Eight mode keys of a desktop sound card, each lit while its mode is on. All eight must go in as one piece, before the cover; 200,000 sets a year.

Datum: middle of the row on the board's face, y rearward.

- Switches at x ±8.4, ±25.2, ±42, ±58.8: body 6 x 6 x 3.5 mm, stem 3.5 mm across with its top at z 13. Each closes after 0.25 mm at 1.6 N.
- A lamp 4.4 mm outboard of each switch's centre; keep z below 1 free there, also during a press.
- Cover from z 15.6 to 16.4, with a 9.6 x 5.6 mm opening over each switch.
- Two 1.8 mm holes through the 1.6 mm board at x ±33.6, y −4.5.
- Other parts begin at y −6.5 and y 6, except the cell's connector: at x 46.4 to 54.4 it reaches y −5.25, up to z 7.

Fingers press off-centre, and stab with up to 10 N. The total force should stay within 1 to 3 N.

Light has to travel from the board to the cap, so the strip is moulded in translucent polycarbonate. Each cap has its own guide, 2 x 2.6 mm, ending 1.6 mm above the board.

The caps are 9 x 5 mm, 0.3 mm clear of the cover a side, and rise 4.2 mm above it. A rib 1.4 mm wide bears on the stem. Two jaws, 5 mm long with 0.1 mm of play, hold the cap upright when it is pressed off-centre. A flange of 11 x 6.4 mm lies 0.5 mm under the cover and keeps the cap in.

A rail joins the caps through arms of 1.3 x 1.4 mm, which must bend easily. Over 11.5 mm free length one adds about 3·2,400·0.30·0.25/11.5³ = 0.35 N, so a key takes about 2 N.

Two legs stand on the board and carry the rail. Their 1.4 mm pegs sit loosely in the 1.8 mm holes, so the stems alone place the caps.

The model, in FreeCAD:

```python
"""Red keys. Here z 0 is the top of the rail, 14.4 mm above the board's face."""

import math

import FreeCAD as App
import Part
from FreeCAD import Vector

DRAFT = 1.5
ROOT_R = 0.4
HEIGHT = 25
COVER_T = 0.8
BASE_T = 1
STANDOFF_H = 8
FOOT_H = 3
BOARD_T = 1.6
FLOOR_Z = FOOT_H + BASE_T
TOP_Z = FLOOR_Z + HEIGHT
BOARD_Z = FOOT_H + STANDOFF_H + BOARD_T
KEY_PITCH = 16.8
KEY_XS = [(k - 3.5) * KEY_PITCH for k in range(8)]
KEY_W, KEY_D, KEY_R, KEY_LEAD = 9, 5, 0.5, 0.3
RED_PROUD = 4.2
STRIP_T, KEY_WALL, KEY_FLANGE, STRIP_GAP = 1.4, 1.2, (11, 6.4), 0.5
SEAT_W, JAW_D, JAW_L, JAW_PLAY = 1.4, 6.2, 5, 0.1
ARM_Y, ARM_W, SPUR_W, RAIL_Y, RAIL_W, RAIL_H = 4.85, 1.3, 1.6, -5.05, 1.7, 3
LEG_XS = [k * KEY_PITCH for k in (-2, 2)]
LEG_Y = -4.5
LEG_D = 2.6
PEG_D = 1.4
GUIDE_X, GUIDE = 4.4, (2, 2.6)  # a red key's light guide
PIPE_OVER = 1.6
BUTTON_D = 3.5
BUTTON_TOP = 13
STRIP_Z = BOARD_Z + BUTTON_TOP + STRIP_T
SHOULDER = TOP_Z - COVER_T - STRIP_GAP - STRIP_Z

ORIGIN = Vector(0, 0, 0)
DOWN = Vector(0, 0, -1)


def inset(height, taper):
    """How far a face with this taper, in degrees, draws in over the height."""
    return height * math.tan(math.radians(taper))


def frustum(width, depth, height, taper_x, taper_y, down=False):
    """A block centred on the origin, its sides tapered away from the XY plane."""
    w, d = width / 2, depth / 2
    w2, d2 = w - inset(height, taper_x), d - inset(height, taper_y)
    wedge = Part.makeWedge(-w, 0, -d, -d2, -w2, w, height, d, d2, w2)
    return wedge.rotated(ORIGIN, Vector(1, 0, 0), -90 if down else 90)


def round_uprights(shape):
    """Fillet all the vertical edges."""
    uprights = [e for e in shape.Edges if abs(e.tangentAt(e.FirstParameter).z) > 0.99]
    return shape.makeFillet(ROOT_R, uprights)


def key_cap(proud):
    """One key. Its flange lies on the stem's top, and a shoulder keeps it under the cover."""
    high = TOP_Z + proud - STRIP_Z
    seat = Vector(0, 0, -STRIP_T)
    flange = round_uprights(
        Part.makeBox(
            KEY_FLANGE[0],
            KEY_FLANGE[1],
            STRIP_T + SHOULDER,
            Vector(-KEY_FLANGE[0] / 2, -KEY_FLANGE[1] / 2, -STRIP_T),
        )
    )

    rise = high - SHOULDER
    along = frustum(KEY_W, KEY_D - 2 * KEY_R, rise, DRAFT, 0)
    across = frustum(KEY_W - 2 * KEY_R, KEY_D, rise, 0, DRAFT)
    corners = [
        Part.makeCone(KEY_R, KEY_R - inset(rise, DRAFT), rise, Vector(x, y, 0))
        for x in (KEY_R - KEY_W / 2, KEY_W / 2 - KEY_R)
        for y in (KEY_R - KEY_D / 2, KEY_D / 2 - KEY_R)
    ]
    cap = along.multiFuse([across] + corners).removeSplitter()
    rim = [e for e in cap.Edges if all(v.Z > rise - 0.001 for v in e.Vertexes)]
    cap = cap.makeChamfer(KEY_LEAD, rim).translated(Vector(0, 0, SHOULDER))

    # jaws
    bore_r = BUTTON_D / 2 + JAW_PLAY
    bore = Part.makeCone(bore_r, bore_r + inset(JAW_L, 1), JAW_L, seat, DOWN)
    slot = frustum(2 * JAW_D, KEY_D - 2 * KEY_WALL, JAW_L, -1, -1, down=True).translated(seat)
    jaws = Part.makeCone(JAW_D / 2, JAW_D / 2 - inset(JAW_L, 1), JAW_L, seat, DOWN)
    jaws = jaws.cut(bore).cut(slot)

    # cored on both sides of the rib that bears on the stem
    core = frustum(
        KEY_W / 2 - KEY_WALL - SEAT_W / 2,
        KEY_D - 2 * KEY_WALL,
        STRIP_T + high - KEY_WALL,
        1,
        1,
    )
    core_x = (KEY_W / 2 - KEY_WALL + SEAT_W / 2) / 2
    key = flange.fuse(cap).fuse(jaws)
    for x in (-core_x, core_x):
        key = key.cut(core.translated(Vector(x, 0, -STRIP_T)))

    # a light guide, from the cap's end wall down to its lamp
    guide = frustum(GUIDE[0], GUIDE[1], BUTTON_TOP - PIPE_OVER, 1, 1, down=True)
    return key.fuse(guide.translated(Vector(GUIDE_X, 0, -STRIP_T))).removeSplitter()


def plate(x, y, width, depth, thick=STRIP_T):
    """A plate under z 0, from its lower left corner."""
    return Part.makeBox(width, depth, thick, Vector(x, y, -thick))


key = key_cap(RED_PROUD)

right, leg = [x for x in KEY_XS if x > 0], STRIP_Z - BOARD_Z
start, reach, rail_l = -(KEY_PITCH + SPUR_W) / 2, KEY_FLANGE[0] / 2, (len(KEY_XS) - 2) * KEY_PITCH + SPUR_W

plates = []
for x in right:
    plates += [
        plate(x - reach, -KEY_FLANGE[1] / 2, KEY_FLANGE[0], KEY_FLANGE[1]),
        plate(x + start, RAIL_Y + ARM_W / 2, SPUR_W, ARM_Y - RAIL_Y),
        plate(x + start, ARM_Y - ARM_W / 2, reach - start, ARM_W),
        plate(x + reach - SPUR_W, 0, SPUR_W, ARM_Y),
    ]
plates += [p.mirror(ORIGIN, Vector(1, 0, 0)) for p in plates]
carrier = plate(-rail_l / 2, RAIL_Y - RAIL_W / 2, rail_l, RAIL_W)
carrier = round_uprights(carrier.multiFuse(plates).removeSplitter())

windows = [plate(x - KEY_W / 2, -KEY_D / 2, KEY_W, KEY_D) for x in KEY_XS]
rail = round_uprights(plate(-rail_l / 2, RAIL_Y - RAIL_W / 2, rail_l, RAIL_W, RAIL_H))
strip = carrier.cut(windows).fuse(rail).removeSplitter()

for x in LEG_XS:  # legs carry the rail, with play at the peg and under the cover
    foot = Vector(x, LEG_Y, 0)
    post = Part.makeCone(LEG_D / 2, LEG_D / 2 - 0.2, leg, foot, DOWN)
    peg = Part.makeCylinder(PEG_D / 2, leg + BOARD_T, foot, DOWN)
    stop = Part.makeCylinder(SPUR_W / 2, SHOULDER, foot)
    strip = strip.fuse(post).fuse(peg).fuse(stop).removeSplitter()

for x in KEY_XS:
    turned = key if x > 0 else key.rotated(ORIGIN, Vector(0, 0, 1), 180)
    strip = strip.fuse(turned.translated(Vector(x, 0, 0)))

result = strip.removeSplitter()
Part.show(result)
```
